Design the pressure-tight cover of the vehicle's junction housing. Outside is sea water at 30 bar; inside is air, with a power converter that gives off about 150 W.

Everything is measured up from the top face of the lid it closes. The lid is 200 across. Its spigot is 149.9 across and 18 high, and carries two O-rings of 3 mm cord that stand proud by about 0.6. Six M5 threads lie on a radius of 91.5, at 0° and every 60°, 16 deep. The lid also carries a relief valve that opens at 0.7 bar, a zinc anode and the earth of the 500 V supply; the cover has to be bonded to it. A soft heat pad, 130 across and 2 thick, tops the converter stack at 90.4 mm. The vehicle's outer cover leaves 105 mm of height.

It is opened for service on deck, and after a season the O-rings hold it fast. We need 40 a year.

Thickness goes where pressure asks for it. A cylinder carries 30 bar easily: a bore of 150 with a 6 mm wall sees 3 x 81 / 6 = 41 MPa. A flat roof doesn't, so it is 12 thick and sees 145 MPa if taken as simply supported. 6061-T6 yields at about 276.

A domed roof could be thinner, but heat has to leave through it. The flat ceiling at 90 mm squeezes the pad by 0.4 over its whole face. Total height is 102.

An 8 mm flange, 200 across, takes the six screws. The mouth opens by 0.8 on the radius over 2 mm, so the O-rings slide in without being cut. Two M5 threads at 90° and 270°, between the screw holes, let two of the can's own screws jack it off.

It is turned from a billet, bore first, and then hard-anodised against the sea. The seats of the six screw heads are masked, so that the screws bond it to the lid's earth and zinc.

The model, in build123d:

```python
"""Pod can. z = 0 is the lid's underside, 16 below its top face."""

from math import cos, radians, sin
from build123d import *

POD_R = 100
POD_BORE_R = 75
POD_LID_T = 16
POD_CEILING = 106
POD_SCREW_R = 91.5
Z = Vector(0, 0, 1)
SIDES = (-1, 1)
STANDING = (Align.CENTER, Align.CENTER, Align.MIN)
CUT = Mode.SUBTRACT


def polar(radius, angle, centre=(0, 0)):
    return centre[0] + radius * cos(radians(angle)), centre[1] + radius * sin(radians(angle))


def frame(at, z=Z, x=None):
    """A place with its z along one way and, if given, its x along another."""
    return Location(Plane(origin=at, z_dir=z, x_dir=x))


def rod(at, way, d, length, mode=Mode.ADD):
    with Locations(frame(at, way)):
        Cylinder(d / 2, length, align=STANDING, mode=mode)


def bore(at, way, d, depth):
    rod(at, way, d, depth, CUT)


def outline(*points):
    """A sketch through corners (x, y) or (x, y, radius)."""
    turn = sum(a[0] * b[1] - b[0] * a[1] for a, b in zip(points, points[1:] + points[:1]))
    with BuildSketch() as sketch:
        Polygon(*[p[:2] for p in (points if turn > 0 else points[::-1])], align=None)
        for p in points:
            if len(p) > 2:
                fillet(sketch.vertices().sort_by_distance((*p[:2], 0))[0], p[2])
    return sketch.sketch


def turned(*points, mode=Mode.ADD):
    """A body of revolution about z through (r, z) or (r, z, radius)."""
    revolve(Plane.XZ * outline(*points), Axis.Z, mode=mode)


def can_screws():
    return [polar(POD_SCREW_R, 60 * k) for k in range(6)]


def pressure_can(flange_r, bore_r, wall, foot, ceiling, roof, screws):
    with BuildPart() as part:
        turned((bore_r + 0.8, foot), (flange_r, foot), (flange_r, foot + 8), (bore_r + wall, foot + 8), (bore_r + wall, ceiling + roof - 3),
               (bore_r + wall - 3, ceiling + roof), (0, ceiling + roof), (0, ceiling), (bore_r, ceiling), (bore_r, foot + 2))
        for at in screws:
            bore((*at, foot), Z, 5.5, 8)
    return part.part


with BuildPart() as part:
    add(pressure_can(POD_R, POD_BORE_R, 6, POD_LID_T, POD_CEILING, 12, can_screws()))
    for s in SIDES:
        bore((0, s * POD_SCREW_R, POD_LID_T), Z, 5, 8)  # M5: two of its screws jack it off the lid

result = part.part
```
